- Gives a removable sheet cover something to screw to, at the open end of a welded steel box on a manipulator's arm.
- Stands on a flat steel flange, 12.7 mm thick, square to the cover, and stays there for good. The flange has a window for hoses, whose edge runs behind the whole tab, 62 mm from the box's middle plane. The cover ends 1 mm short of the flange.
- The cover is 1.2 mm sheet. Its inner face lies 69.8 mm from the box's middle plane.
- The cover's two 6 mm holes are 9.5 mm from the flange, 18 mm above and 18 mm below mid-height. M5 x 10 button-head screws go in from outside, and nothing can be held behind them.
- The box is 104.6 mm high inside at the lower of its two sizes.
- Load: the cover's weight and a hand that pulls on it. The screws come out at each service.
- Four per machine, 160 a year.

With no access behind, the thread has to be in the tab itself. I saw it from 19.05 x 9.525 mm flat bar, 60 mm long, and tap two M5 holes in a jig. S235 welds to the flange and takes the same paint.

The bar's width puts the holes where the cover wants them: the middle of 19.05 mm is 9.5 mm from the flange. Its thickness gives the M5 screw eleven turns, so repeated service won't strip it as it might a 3 mm sheet lug. The screw reaches 8.8 mm in and stays inside the bar.

A length of 60 mm leaves 12 mm beyond each hole's centre. It also fits the lower box with over 20 mm free at each end, so one piece serves both heights. It is symmetrical and can't be welded on upside down.

The long edges can't be welded: the cover lies over the outer one, and the inner one hangs 1.7 mm over the flange's window. I weld the two short ends instead, each with a fillet of 3 mm throat along the 7.8 mm that stand on the flange, and keep the beads behind the tab's outer face so that the cover lies flat. A hand that pulls with 200 N at the screws, 9.5 mm from the flange, bends these welds with about 31 MPa, which S235 bears easily.

CAD program (FreeCAD, mm):

```python
"""Cover tab. The origin is the bar's centre; the flange lies at x = TAB_L / 2, the cover's inner face at y = TAB_T / 2, and z points up."""

import FreeCAD as App
import Part
from FreeCAD import Vector

TAB_L, TAB_T, TAB_H, TAB_SCREWS = 19.05, 9.525, 60, 36
Y = Vector(0, 1, 0)
SIDES = (1, -1)

# M5 threads through the bar, at their major diameter
TAB_HOLES = [Part.makeCylinder(5 / 2, 2 * TAB_T, Vector(0, TAB_T, side * TAB_SCREWS / 2), -Y) for side in SIDES]

tab = Part.makeBox(TAB_L, TAB_T, TAB_H, Vector(-TAB_L / 2, -TAB_T / 2, -TAB_H / 2))
tab = tab.cut(TAB_HOLES)

result = tab
Part.show(result)
```
